At the nose of a robot vacuum cleaner a trailing roller swivels freely. You have the part that joins the roller to its swivel stem.

Datum: stem axis, at the face of the chassis socket; heights count toward the floor, which is at 27.5 mm. The steel stem is 4 mm thick; its head, 5.4 mm across, starts at 5.5 mm, and the stem must stay fast in your part. The roller is 19 mm in diameter and 21 mm wide, on a loose steel pin 3 x 28 mm, 18 mm from the datum and 7.5 mm behind the stem. An owner should be able to pull roller and pin out to remove hair.

Everything turns in a round well 46 mm across. Keep 5 mm off the floor. Normal load is 8 N, but the tipped robot puts all its 32 N here. We build 100,000 a year.

The roller's pin has to snap in and out many times, which points to acetal: springy, tough and slippery. It is injection moulded.

The body is a dome 43.4 mm across, which nearly fills the well and leaves little gap for hair. Its wall is 1.8 mm. Three low ribs run over the front. The roller sits in a pocket with about 0.3 mm at each end, 1 mm before it and 0.7 mm behind it. The front has 0.3 mm more for the stem's head, whose radius is 2.7 mm: with 0.7 mm there too, the drafted front wall would stand 2.63 mm from the stem's axis beside the head, and they would collide by 0.07 mm. It stands at 2.93 mm and clears the head by 0.23 mm.

The pin lies in 3 mm seats behind a neck 2.8 mm wide, and clicks in from the floor side. A 2.6 mm neck in solid cheeks wouldn't let it do so many times, nor come out by hand: each side would have to give 0.2 mm only 2.25 mm from the seat's floor, and would be about 4 mm thick. Taken as a rough spring, it would strain by 1.5 x 4 x 0.2 / 2.25² = 24%, and acetal stands 2 to 4% time after time. So a 0.8 mm gap runs behind each side of the neck and across its outer end, down to 0.2 mm below the seat's floor, and leaves a free tongue, 0.8 mm thick beside the pin and, as the way in widens, 0.36 mm at its tip. The neck begins 2 mm from the seat's floor, so the tongue strains by 1.5 x 0.8 x 0.1 / 2² = 3%. It is 2.7 mm wide and, as the seat is round, about 1 mm thick on average, so at 2700 MPa it pushes with 2700 x 2.7 x 1³ x 0.1 / (4 x 2³) = 23 N. With about 0.4 for slope and friction, the pin rocks out one end at a time at 2 x 23 x 0.4 = 18 N, which finger and thumb can pull by the roller's ends. In the mould, two small slides that draw inward into the pocket form the seats, because the tongues can't give while steel fills the gaps. The slot ends 0.3 mm beyond the pin, inside the thickened cheeks, so the pin can't slide out endwise.

The stem is pressed into a 3.94 mm bore 5.4 mm long, of which 4.9 mm grips between the lead-ins, and its head stops it pulling through. With 32 N at 7.5 mm the bore takes 240 N mm, about 6 x 240 / (4 x 4.9²) = 15 MPa at its ends, which acetal stands.

The part in build123d (millimetres):

```python
"""Caster fork. z grows toward the floor, with the face of the chassis socket at z = 54.5; the roller trails toward +x."""

import math
from build123d import *

DRAFT = 1.0
CASTER_WELL_D = 46
CASTER_TRAIL = 7.5
CASTER_AXLE_Z = 72.5
CASTER_D = 19
CASTER_W = 21
CASTER_AXLE_D = 3
CASTER_AXLE_L = 28
STEM_D = 4
STEM_HEAD_Z = 60
SOCKET_Z1 = 54.5


def rect(x0, x1, y0, y1, r=0):
    with BuildSketch() as s:
        with Locations(((x0 + x1) / 2, (y0 + y1) / 2)):
            RectangleRounded(abs(x1 - x0), abs(y1 - y0), r) if r else Rectangle(abs(x1 - x0), abs(y1 - y0))
    return s.sketch


def around(at, length, width, r=0):
    return rect(at[0] - length / 2, at[0] + length / 2, at[1] - width / 2, at[1] + width / 2, r)


def discs(d, *points):
    with BuildSketch() as s:
        with Locations(*[p[:2] for p in points or [(0, 0)]]):
            Circle(d / 2)
    return s.sketch


def outline(points, r=0):
    """A polygon; a third number on a point is the radius of that corner, r that of the others."""
    turning = sum(a[0] * b[1] - b[0] * a[1] for a, b in zip(points, [*points[1:], points[0]]))
    with BuildSketch() as s:
        Polygon(*[p[:2] for p in (points if turning > 0 else points[::-1])], align=None)
        for p in points:
            if radius := p[2] if len(p) > 2 else r:
                fillet(s.vertices().sort_by_distance((p[0], p[1], 0))[0], radius)
    return s.sketch


def merged(*sketches):
    with BuildSketch() as s:
        for sketch in sketches:
            add(sketch)
    return s.sketch


SIDE = Plane.XZ  # sketches in x and z; its heights run along -y


def pad(sketch, z0, z1, draft=DRAFT, on=Plane.XY, mode=Mode.ADD):
    """Extrudes a sketch, or a list of them, from z0 to z1; with draft it narrows on the way."""
    way = on.z_dir * math.copysign(1, z1 - z0)
    start = on.offset(z0)
    solids = []
    for face in [f for s in (sketch if isinstance(sketch, list) else [sketch]) for f in s.faces()]:
        prism = extrude(face.moved(start.location), abs(z1 - z0), dir=way, mode=Mode.PRIVATE).solid()
        if draft:
            sides = [f for f in prism.faces() if abs(f.normal_at().dot(way)) < 0.5]
            prism = prism.draft(sides, Plane(start.origin, z_dir=way), draft)
        solids.append(prism)
    add(solids[0].fuse(*solids[1:]) if isinstance(sketch, list) else solids, mode=mode)


def pocket(sketch, z0, z1, draft=DRAFT, on=Plane.XY):
    """Sinks a sketch from its mouth at z0 to z1."""
    pad(sketch, z0, z1, draft, on, Mode.SUBTRACT)


def turn(profile, *points, mode=Mode.ADD):
    """Revolves a profile of (radius, height) about an upright axis through each point."""
    section = outline(profile).faces()[0].moved(SIDE.location)
    solid = revolve(section, Axis.Z, mode=Mode.PRIVATE).solid()
    add([solid.moved(Pos(*p[:2])) for p in points or [(0, 0)]], mode=mode)


def across(sketch, y0, y1, mode=Mode.ADD):
    """Extrudes a side view (x, z) from y0 to y1."""
    pad(sketch, -y0, -y1, 0, SIDE, mode)


def bore(d, z0, z1, *points):
    """A through hole with a lead-in at each end."""
    r = d / 2
    turn([(0, z0), (r + 0.25, z0), (r, z0 + 0.25), (r, z1 - 0.25), (r + 0.25, z1), (0, z1)], *points, mode=Mode.SUBTRACT)


r, foot, wall = CASTER_WELL_D / 2 - 1.3, 56, 1.8
half = CASTER_W / 2 + 0.4
bay = (CASTER_TRAIL - CASTER_D / 2 - 1.1, CASTER_TRAIL + CASTER_D / 2 + 0.8, -half, half)  # its front wall clears the stem's head
dome = lambda more: [(0, foot), (r + more, foot), (r + more - 0.6, 70 + more, 7.5 + more), (8, 75.5 + more, 20), (0, 75.5 + more)]
cheeks = merged(*[discs(13, (CASTER_TRAIL - 0.8, s * (half + 0.2))) for s in (1, -1)])
with BuildPart() as room:
    turn([*dome(-wall)[:2], (r - wall, STEM_HEAD_Z + 1.5), *dome(-wall)[2:]])
    pocket(rect(bay[0] - wall, r, -half - wall, half + wall), 80, STEM_HEAD_Z - wall, 0.5)
    pocket(merged(*[around((CASTER_TRAIL, s * (half + 2)), 8, 9) for s in (1, -1)]), 80, 68.5)
with BuildPart() as band:
    turn(dome(0.6))
    pad(merged(*[rect(-30, bay[0], y - 0.6, y + 0.6) for y in (-7.5, 0, 7.5)]), 80, foot, 0, mode=Mode.INTERSECT)
with BuildPart() as p:
    turn(dome(0))
    add(band.part)
    pad(cheeks, 68, 75.2, 4)
    add(room.part, mode=Mode.SUBTRACT)
    pad(discs(8.4), STEM_HEAD_Z, SOCKET_Z1 + 0.1)
    pocket(rect(*bay, 1), 80, STEM_HEAD_Z, 0.5)
    bore(STEM_D - 0.06, SOCKET_Z1 + 0.1, STEM_HEAD_Z)
    mouth = CASTER_AXLE_D / 2 - 0.1
    seat = merged(discs(CASTER_AXLE_D, (CASTER_TRAIL, CASTER_AXLE_Z)),
                  outline([(CASTER_TRAIL + s * x, z) for s, way in ((1, 1), (-1, -1)) for x, z in ((mouth, CASTER_AXLE_Z), (mouth, CASTER_AXLE_Z + 1.2), (mouth + 1.2, 77))[::way]]))
    across(seat, -CASTER_AXLE_L / 2, CASTER_AXLE_L / 2, Mode.SUBTRACT)
    # gaps behind the necks and across their outer ends leave free tongues; the gaps' outer walls keep the pin in endwise
    tongue, length = 0.8, CASTER_AXLE_L + 0.6  # the gaps are as wide as the tongues are thick
    gaps = around((CASTER_TRAIL, 0), CASTER_AXLE_D + 4 * tongue, length) - around((CASTER_TRAIL, 0), CASTER_AXLE_D + 2 * tongue, length - 2 * tongue)
    pocket(gaps, 76, CASTER_AXLE_Z - CASTER_AXLE_D / 2 - 0.2, 0.5)

result = p.part
```
